Two flip-up pads at the tip of a lift arm share one hinge pin. All distances are along the pin from its middle.
- Fixed boss: 0 to 20 mm each way.
- Ears of the tall pad: 21 to 34 mm. Ears of the short pad: 35.5 to 47.75 mm, with flat outer faces.
- All bores can be drilled to suit, up to 18 mm.
- When a vehicle stands on the outer edge of the raised tall pad, its two ears pull up on the pin with 48 kN together.
- The pads must turn freely by hand. The pin must come out for service with simple tools, from either side, and end within 58 mm.
- Oil, water and road salt.
- 1,600 a year.

The pull of 48 kN splits into 24 kN at each ear, centred 7.5 mm outside the boss. On a 15.8 mm pin that bends to 24 kN × 7.5 mm / 387 mm³ = 465 MPa, with 122 MPa of shear. Mild steel would yield, so the pin is 42CrMo4, turned from quenched and tempered bar, which yields at 750 MPa or more, and zinc plated against salt. In 16 mm bores it has 0.2 mm of play.

A head would allow removal from one side only. Instead, both ends have a groove for a standard E-clip, 12 mm at its root and 1.35 mm wide. The inner groove faces stand 48.15 mm from the middle, which leaves the ears 0.4 mm of play on each side.

Beyond each groove, 3.5 mm of full diameter backs up the clip. That makes the pin 106 mm long, 53 mm each way. The ends are chamfered 1 mm to find the bores.

The model, in FreeCAD:

```python
"""Pad pin, along z from one end; its middle, from which the brief measures, is at z = 53."""

import FreeCAD as App
import Part
from FreeCAD import Vector

PAD_PIN = (16, 106)
CLIP, PIN_END = (12, 23, 1.3), 3.5  # DIN 6799: groove, outside, thickness
CLIP_GROOVE = (CLIP[0], CLIP[2] + 0.05)


def turned(*steps, chamfers=(0, 0)):
    """A round piece along z from its steps, each (diameter, length); chamfers at its lower and upper end."""
    cylinders = []
    z = 0
    for d, length in steps:
        cylinders.append(Part.makeCylinder(d / 2, length, Vector(0, 0, z)))
        z += length
    part = cylinders[0].multiFuse(cylinders[1:])
    for end, size in zip((0, z), chamfers):
        if size:
            edges = [e for e in part.Edges if abs(e.CenterOfMass.z - end) < 1e-6]
            part = part.makeChamfer(size, edges)
    return part


def pin_steps(pin):
    d = pin[0] - 0.2
    return [(d, PIN_END), CLIP_GROOVE, (d, pin[1] - 2 * (PIN_END + CLIP_GROOVE[1])), CLIP_GROOVE, (d, PIN_END)]


pin = PAD_PIN

result = turned(*pin_steps(pin), chamfers=(1, 1))
Part.show(result)
```
